The recorder's second pen needs a swinging holder that reaches over the first pen. 300 a year.

Datum: the pivot, a 2 mm pin 28 mm long; x is negative outward, z up. It runs in two 3 mm bushes, outside a carriage 22 mm long. A spring in the carriage pushes one bush outward with 1.2 N, so that the other, which stands 0.2 mm proud of its cheek, runs against the carriage and the pen has no side play.

- Carriage tongue: x = -10 to -3, 2 mm thick, centred on z = 0. It must stop the holder just below writing and 7° up.
- Leaf spring, 6 mm wide: underside at z = 4, reaching to x = -9.5. Together with the weight of pen and holder, it presses the tip down with about 0.2 N.
- Pen: 3 g, 22.4 x 6 x 28 mm, tip at x = -33, z = -35.8, top leaning 6° outward. It has a V rib on each narrow side and one notched corner. It changes by hand, one way round.
- First pen and holder: inward of x = -30.5, up to z = -7.5.
- Lifting frame: window at x = -16, up to z = 1; top bar at z = 4.5, x = -18.5 to -15.

Hooks, grooves and bars in one light piece suit nylon powder printing. At 300 a year a mould with slides wouldn't pay.

Two 3 mm cheeks straddle the carriage with 0.2 mm each side. Where they cross the frame's window they are only 3.2 mm deep, from z = -4.5 to -1.3. That leaves 3 mm over the first pen and 2.3 mm under the window's top.

Two bars join the cheeks round the tongue. The upper one is the down stop, 0.3 mm clear when writing, and its top bends the leaf spring by 0.55 mm. The lower one stops the holder at 7°. A finger, 18 mm wide, hooks over the top bar with 0.7 mm of play, so the pen rests freely on the paper.

V grooves with flared mouths take the ribs and spread each cheek by 0.7 mm. The grip needs a test. A small lug fits the pen's notch. Two outer tabs give the fingers a hold when the pen is pushed in.

The bores are 3.2 mm, so the bushes can be bonded in line.

CAD program (CadQuery, mm):

```python
"""Outer holder. Bridges the inner pen, and the top bar of the bail (the lifting frame) lifts it by a finger.

Drawn about the arm's middle in x and the carriage's middle in y; z is the recorder's. The pivot, the brief's datum, is at x = -6, z = 109.
"""

import math
import cadquery as cq

SIDES = (1, -1)
SEAM = 73
PAPER_T = 0.2
Y_RODS_Z = (84, 109)
CARRIAGE_H = 8
PIVOT_X = -6
HOLDER_BORE = 3.2
BARS_X, STOP_T, STOP_GAP, HOLDER_UP, HEEL_LOW = (-16, -12.5), 2, 0.3, 7, 4.5  # a holder's two bars, and the carriage's tongue between them
HEEL = STOP_T / 2 * math.cos(math.radians(HOLDER_UP)) + (PIVOT_X - BARS_X[0]) * math.sin(math.radians(HOLDER_UP))
LEAF_PRESS = (0.4, 0.55)
CHEEK_Y, JAWS_X, JAW_TOPS, JAW_TAB = (11.2, 14.2), ((-36, -29), (-44.6, -38)), (28.4, 31.8), (4, 1.6)  # tops above the nibs
PEN_TIPS_X = (-35, -39)
PEN_LEAN = (6, -6)
PEN_H = 28
PEN_T = 6
PEN_RIB, PEN_PINCH = (3, 1.5, 4.5), (0.2, 0.7)  # width, stand-out and height of the V ribs, and how far each spreads its cheek
GROOVE_MOUTH, PEN_KEY = (5.4, 2.3, 1.5), (1.5, 3)  # width, depth and height of the flare; the notch in one corner of a pen
BAIL_X = -22
BAIL_TOP = 113.5
WINDOW_Z = (94, 110)
BAIL_GAPS = (0.45, 0.7)
BAIL_ROD_D = 2.5


def prism(points, span):
    """Extrudes an outline in x, z over a span of y; a third number rounds that corner."""
    low, high = span
    body = cq.Workplane("XZ", origin=(0, high, 0)).polyline([p[:2] for p in points]).close().extrude(high - low)
    for x, z, radius in (p for p in points if len(p) == 3):
        body = body.edges(cq.selectors.NearestToPointSelector((x, (low + high) / 2, z))).fillet(radius)
    return body


def block(x, y, z):
    """A box between the limits."""
    return cq.Workplane("XY").box(*(abs(b - a) for a, b in (x, y, z))).translate(tuple(sum(span) / 2 for span in (x, y, z)))


def rod(x, z, d, span):
    """A cylinder along y."""
    return cq.Workplane("XZ", origin=(x, span[1], z)).circle(d / 2).extrude(span[1] - span[0])


def about(middle, size):
    return middle - size / 2, middle + size / 2


def pen_place(k):
    return cq.Location((PEN_TIPS_X[k], 0, SEAM + PAPER_T), (0, 1, 0), PEN_LEAN[k])


def ribs(half, wide, out, high):
    """The section through both V ribs of a pen."""
    side = [(wide / 2, half), (0, half + out), (-wide / 2, half)]
    return cq.Wire.makePolygon([cq.Vector(a, b, high) for a, b in side + [(-a, -b) for a, b in side]], close=True)


def holder(k, cheek):
    """Two cheeks that pinch the pen in V grooves with 5 N, and pivot on bushes, which are bonded in line on a mandrel. The leaf spring presses
    the upper bar, which is also the down stop, and the lower bar is the up stop. A pen is pushed home between the thumb and the two tabs."""
    z, (inner, outer), jaw = Y_RODS_Z[k], CHEEK_Y, WINDOW_Z[0] + BAIL_GAPS[k]
    root, mouth = inner - PEN_PINCH[k], JAW_TOPS[k]
    body = block(BARS_X, (-inner, inner), (z + STOP_T / 2 + STOP_GAP, z + CARRIAGE_H / 2 + LEAF_PRESS[k]))
    body = body.union(block(BARS_X, (-inner, inner), (z - HEEL_LOW, z - HEEL)))
    for s in SIDES:
        span = sorted((s * inner, s * outer))
        body = (
            body.union(prism(cheek, span))
            .union(rod(PIVOT_X, z, 5.2, span))
            .union(block(JAWS_X[k], (s * inner, s * (outer + JAW_TAB[0])), (jaw, jaw + JAW_TAB[1])))
        )
    body = body.cut(rod(PIVOT_X, z, HOLDER_BORE, (-outer, outer)))
    grooves = cq.Solid.makeLoft(
        [
            ribs(root, *PEN_RIB[:2], PEN_H - PEN_RIB[2]),
            ribs(root, *PEN_RIB[:2], mouth - GROOVE_MOUTH[2]),
            ribs(root, *GROOVE_MOUTH[:2], mouth),
            ribs(root, *GROOVE_MOUTH[:2], mouth + 2),
        ],
        True,
    )
    body = body.cut(cq.Workplane(obj=grooves.moved(pen_place(k))))
    # the lug that keeps a pen from going in the wrong way round
    lug = (
        cq.Workplane("XY")
        .box(PEN_KEY[0], PEN_KEY[1], 4, centered=False)
        .translate((PEN_T / 2 - PEN_KEY[0] + 0.2, inner - PEN_KEY[1] + 0.3, PEN_H - 6))
    )
    return body.union(cq.Workplane(obj=lug.val().moved(pen_place(k))))


z, jaw, finger, left = Y_RODS_Z[1], WINDOW_Z[0] + BAIL_GAPS[1], BAIL_TOP + BAIL_GAPS[1], BARS_X[0] - 0.5
back, under, hump, post = z - 1.3, z - HEEL_LOW, z + 4.4, BAIL_X - BAIL_ROD_D - 1

result = (
    holder(1, [(PIVOT_X, z + 2.2), (BARS_X[1], hump), (left, hump), (left, back), (-34, back, 3), (-45.5, under - 1, 2), (JAWS_X[1][0], jaw), (JAWS_X[1][1], jaw),
               (JAWS_X[1][1], under - 2), (-35, under), (BARS_X[1], under), (PIVOT_X, z - 2.2)])
    .union(block((post - 4.5, post + 1.5), (-CHEEK_Y[0], CHEEK_Y[0]), (under, back)))
    .union(prism([(post - 2.5, back), (post, back), (post, finger), (BAIL_X + 0.5, finger), (BAIL_X + 0.5, finger + 1.6), (post - 2.5, finger + 1.6, 1)], about(0, 18)))
)
```
